- Carries a 3/4 in end mill in a BT50 spindle. Positions x are mm ahead of the gauge line.
- Spindle: 7:24 taper, 69.85 across at x 0, back to x -101.8.
- Flange (MAS 403): 100 across, x 3 to 38; 60° gripper groove 15 wide at x 23.2, root 85 across; two opposite slots for 25.4 keys, ending at x 34, floors 35.4 off axis.
- Hollow stud, in the taper's small end: M24 to 45 deep; pilot 25 × 13.
- Cutter shank: 19.05 h6, x 26.4 to 78.
- Radial clamp screw: 5/8-18 UNF, 12.7 long, 15 g, at x 52.2 in line with a slot; tip stops 7.6 off axis.
- Room: front face within x 85; 50 across ahead of the flange.
- Loads: drawbar 25 kN; screw 30 kN, 48 kN if oiled; cut 5.2 kN sideways at x 126.
- G6.3 at 15,000 rpm; 20 bar coolant; frequent tool changes.
- 3,000 a year.

Taper and bore must be hard and true to each other, yet both threads must stay tough. I forge 20MnCr5, turn and mill it, carburise it with the threads stopped off, then grind.

The nose is 44.45 mm across, so its wall is 12.7 mm, as long as the screw. Bending peaks at the screw hole: 5.2 kN × 74 mm on about 4,800 mm³ is 81 MPa. A 3 mm fillet eases the root.

The front face is at x 76.2. The bore runs 56 mm deep, to x 20.2, so the shank stops 6.2 mm short of its floor. A 12 mm passage brings coolant from the stud.

The recessed screw leaves its side light, so a flat 2.8 mm deep is milled opposite. Balancing is done with the screw clamped.

Grinding needs 60 degree centre seats in both mouths, a 69 mm neck behind the flange and undercuts at both bore floors. Slots 25.8 mm wide give the keys 0.2 mm a side.

The part in CadQuery (millimetres):

```python
"""Body."""

from math import radians, tan
import cadquery as cq

INCH = 25.4
GAUGE_D = 69.85
TAPER = 7 / 24
TAIL = -101.8
TAIL_ROUND = 1.5
NECK_D, NECK_RAMP, NECK_FILLET = 69, 1.2, 0.8  # run-out for the cone's grinding wheel
FLANGE_D = 100
FLANGE_BACK = 3
FLANGE_FRONT = 38
FLANGE_ROUND = 1
GROOVE_AT = 23.2
GROOVE_MOUTH = 15
GROOVE_ANGLE = 60
ROOT_D = 85
ROOT_W = 7
GROOVE_ROUND = 1
SLOT_W = 25.8  # the middle of 25.7 H12
SLOT_L = 31
SLOT_FLOOR = 35.4
SLOT_CHAMFER = 0.8  # all round; at the back face it leads the keys in
SLOT_FILLET = 0.5
PILOT_D, PILOT_L = 25, 13
STUD_LEAD_IN = 45  # the pilot's floor slopes into the thread
STUD_D, STUD_PITCH, STUD_L = 24, 3, 45  # depth of full thread
TAP_LEAD = 2.5 * STUD_PITCH  # the tap's chamfer runs on past the full thread
CORE_L, CORE_POINT = 62, 140  # depth and point angle of the tapping hole
PASSAGE_D = 12  # coolant passage and vent
SEAT_ANGLE = 60
BORE_SEAT_L = 1
PILOT_SEAT_L = 2
RELIEF_FILLET, RELIEF_DEPTH, RELIEF_W, RELIEF_ANGLE = 1.2, 0.4, 4, 15
GAUGE_L = 3 * INCH
NOSE_D = 1.75 * INCH
NOSE_FILLET = 3
BEVEL_L, BEVEL_ANGLE = 8, 25
NOSE_ROUND = 1.5
BORE_D = 0.75 * INCH
BORE_L = 56
FLAT_FROM, FLAT_TO = 46, 61
FLAT_FLOOR = 19.4
SCREW_AT = GAUGE_L - 24  # a shank 51.6 long, with its flat in the middle, stays clear of the bore's floor
SCREW_D = 5 / 8 * INCH
COUNTERSINK_D = 19.5  # clears the thread at the sides too, where the nose falls away
CORE_D = STUD_D - STUD_PITCH
TAPPED_L = STUD_L + TAP_LEAD
CORE_TIP = CORE_L + CORE_D / 2 / tan(radians(CORE_POINT / 2))
RELIEF_RAMP = RELIEF_DEPTH / tan(radians(RELIEF_ANGLE))
FACE_D = NOSE_D - 2 * BEVEL_L * tan(radians(BEVEL_ANGLE))
BORE_FLOOR = GAUGE_L - BORE_L
SEAT_SLOPE = tan(radians(SEAT_ANGLE / 2))
X_AXIS = (0, 0, 0), (1, 0, 0)


def cone_r(x):
    return (GAUGE_D + TAPER * x) / 2


def profile(points, rounds):
    """A polygon with some corners rounded, given as (x, r, radius)."""
    sketch = cq.Sketch().polygon(points + points[:1])
    for x, r, radius in rounds:
        sketch.reset().vertices(cq.selectors.NearestToPointSelector((x, r, 0))).fillet(radius)
    return sketch.reset()


rim, nose = FLANGE_D / 2, NOSE_D / 2

# Cone, neck, flange, gripper groove and nose
groove_back, groove_front = GROOVE_AT - GROOVE_MOUTH / 2, GROOVE_AT + GROOVE_MOUTH / 2
groove_run = (rim - ROOT_D / 2) * tan(radians(GROOVE_ANGLE / 2))
outside = profile(
    [(TAIL, 0), (GAUGE_L, 0), (GAUGE_L, FACE_D / 2), (GAUGE_L - BEVEL_L, nose),
     (FLANGE_FRONT, nose), (FLANGE_FRONT, rim),
     (groove_front, rim), (groove_front - groove_run, ROOT_D / 2),
     (groove_back + groove_run, ROOT_D / 2), (groove_back, rim),
     (FLANGE_BACK, rim), (FLANGE_BACK, NECK_D / 2),
     (NECK_RAMP, NECK_D / 2), (0, GAUGE_D / 2), (TAIL, cone_r(TAIL))],
    [(TAIL, cone_r(TAIL), TAIL_ROUND),
     (FLANGE_BACK, NECK_D / 2, NECK_FILLET),
     (FLANGE_BACK, rim, FLANGE_ROUND),
     (FLANGE_FRONT, rim, FLANGE_ROUND),
     (FLANGE_FRONT, nose, NOSE_FILLET),
     (GAUGE_L, FACE_D / 2, NOSE_ROUND),
     (groove_back, rim, GROOVE_ROUND),
     (groove_front, rim, GROOVE_ROUND)],
)
body = cq.Workplane("XY").placeSketch(outside).revolve(360, *X_AXIS)

# Two drive slots, chamfered all round their edges
slot = (
    cq.Workplane("XY", origin=(FLANGE_BACK, 0, SLOT_FLOOR))
    .slot2D(2 * SLOT_L, SLOT_W)
    .extrude(rim - SLOT_FLOOR + 1)
)
body = body.cut(slot).cut(slot.mirror("XY"))
body = (
    body.edges()
    .filter(lambda e: abs(e.Center().z) > SLOT_FLOOR + 1 and abs(e.Center().y) < SLOT_W / 2 + 0.1)
    .edges("(not |Z) or <X")  # leaves out the seams between the straight and round walls
    .chamfer(SLOT_CHAMFER)
)
body = body.faces("|Z").edges("not <X").fillet(SLOT_FILLET)

# The groove's root is cut square
root = (
    cq.Workplane("XY")
    .moveTo(GROOVE_AT, (rim + ROOT_D / 2) / 2)
    .rect(ROOT_W, rim - ROOT_D / 2)
    .revolve(360, *X_AXIS)
)
body = body.cut(root)

# Stud pilot and tool bore, each with a centre seat at its mouth and an undercut at its floor
for floor, mouth, r, seat, lead_in in [(TAIL + PILOT_L, TAIL, PILOT_D / 2, PILOT_SEAT_L, STUD_LEAD_IN),
                                       (BORE_FLOOR, GAUGE_L, BORE_D / 2, BORE_SEAT_L, 0)]:
    way = 1 if mouth > floor else -1
    relief = r + RELIEF_DEPTH
    bore = profile(
        [(floor - way * relief * tan(radians(lead_in)), 0), (mouth, 0), (mouth, r + seat * SEAT_SLOPE),
         (mouth - way * seat, r), (floor + way * RELIEF_W, r),
         (floor + way * (RELIEF_W - RELIEF_RAMP), relief), (floor, relief)],
        [(floor, relief, RELIEF_FILLET)],
    )
    body = body.cut(cq.Workplane("XY").placeSketch(bore).revolve(360, *X_AXIS))

# Stud thread, tapping hole and passage
tail = cq.Workplane("YZ", origin=(TAIL, 0, 0))
thread = tail.circle(STUD_D / 2).extrude(TAPPED_L)
core = (
    cq.Workplane("XY", origin=(TAIL, 0, 0))
    .polyline([(0, 0), (CORE_TIP, 0), (CORE_L, CORE_D / 2), (0, CORE_D / 2)])
    .close()
    .revolve(360, *X_AXIS)
)
passage = cq.Workplane("YZ", origin=(TAIL, 0, 0)).circle(PASSAGE_D / 2).extrude(BORE_FLOOR - TAIL)
body = body.cut(thread).cut(core).cut(passage)

# Balancing flat
flat_h = nose - FLAT_FLOOR + 1
flat = (
    cq.Workplane("XZ")
    .polyline([(FLAT_FROM, FLAT_FLOOR), (FLAT_TO, FLAT_FLOOR),
               (FLAT_TO + flat_h, FLAT_FLOOR + flat_h), (FLAT_FROM - flat_h, FLAT_FLOOR + flat_h)])
    .close()
    .extrude(nose, both=True)
)
body = body.cut(flat)

# Screw hole, 5/8-18 UNF
underside = cq.Plane(origin=(SCREW_AT, 0, -nose), xDir=(1, 0, 0), normal=(0, 0, -1))
body = body.copyWorkplane(cq.Workplane(underside)).cskHole(SCREW_D, COUNTERSINK_D, 90, depth=nose)

result = body
```
